Four equal pieces of removable ballast fill a bay in the tail of a counterbalanced glass lifter, 240 pieces a year. The bay is 269 mm long and 426 mm wide, and the next layer of ballast rests on the stack 100 mm above the bay's floor. Two upright M12 rods pass through, 130 mm either side of the centre line and 136 mm behind the bay's front wall. The four together must weigh at least 75 kg. A mechanic lifts each one in from above by hand, so none may exceed 25 kg. The bay gets damp, and the machine jolts over site floors.

The bay asks for the most weight in pieces that one person can lift. Four plates of 25 mm make up the 100 mm height exactly. I cut them from S355 plate by laser, because a casting would need a pattern and gain nothing on a flat block.

At 262 x 420 mm each plate weighs 0.262 x 0.42 x 0.025 x 7,850 = 21.6 kg, so the four give about 86 kg. That leaves 3 mm at each side for lowering it in.

The two rod holes are 18 mm for M12 rods. Their 3 mm of play all round matches the play at the sides, so a plate that lies against either side wall still lets the rods pass. Corners are rounded to 10 mm for the hands and for the bay's paint.

The plate has 3 mm at each side, 5 mm in front and 2 mm behind, so there is no room for fingers beside it. With a plain top it would be dropped or trap a hand, and it couldn't be lifted out again. So two M12 threads are drilled and tapped right through, 80 mm either side of the centre line. They are in line with the rod holes and so with the centre of mass, and the plate hangs level. They take eye bolts, each with a strap loop as a handle, because an M12 eye is only 30 mm wide inside. The eye bolts are taken out before the next plate goes on, and the threads are greased against the damp.

CAD program (build123d, mm):

```python
"""Ballast plate. The origin is midway between the rod holes, on the underside, 136 mm behind the bay's front wall; x runs forward and z up."""

import math
from build123d import *

BALLAST_T = 25
BALLAST_L = 262
BALLAST_W = 420
BALLAST_RODS = [(0, -130), (0, 130)]
BALLAST_EYES = [(0, -80), (0, 80)]  # M12 threads for eye bolts, to lift the plate by
CUT = Mode.SUBTRACT


def outline(points, r=0, mode=Mode.ADD):
    """A face through corners (x, y), rounded by r, and round discs (x, y, radius); a negative radius is a hollow."""
    spots = [(*p, 0)[:3] for p in points]
    if sum(a[0] * b[1] - a[1] * b[0] for a, b in zip(spots, spots[1:] + spots[:1])) < 0:
        spots.reverse()
    lines, edges = [], []
    for (x0, y0, r0), (x1, y1, r1) in zip(spots, spots[1:] + spots[:1]):
        angle = math.atan2(y1 - y0, x1 - x0) + math.asin((r0 - r1) / math.hypot(x1 - x0, y1 - y0))
        out = Vector(math.sin(angle), -math.cos(angle))
        lines.append((Vector(x0, y0) + out * r0, Vector(x1, y1) + out * r1))
    for (a, b), (c, _) in zip(lines, lines[1:] + lines[:1]):
        edges.append(Edge.make_line(a, b))
        if (c - b).length > 1e-6:
            edges.append(Edge.make_tangent_arc(b, b - a, c))
    face = Face(Wire(edges))
    if r:
        face = face.fillet_2d(r, [v for v in face.vertices() if any(not p[2] and math.dist(p[:2], (v.X, v.Y)) < 1e-6 for p in spots)])
    add(face, mode=mode)


def holes(d, *places):
    with Locations(*places):
        Circle(d / 2, mode=CUT)


def mirrored(half):
    """A whole outline from its half on one side of the centre line."""
    return [*half, *[(p[0], -p[1], *p[2:]) for p in reversed(half)]]


corners = mirrored([(-BALLAST_L / 2, BALLAST_W / 2), (BALLAST_L / 2, BALLAST_W / 2)])

with BuildPart() as plate:
    with BuildSketch():
        outline(corners, 10)
        holes(18, *BALLAST_RODS)
        holes(12, *BALLAST_EYES)
    extrude(amount=BALLAST_T)

result = plate.part
```
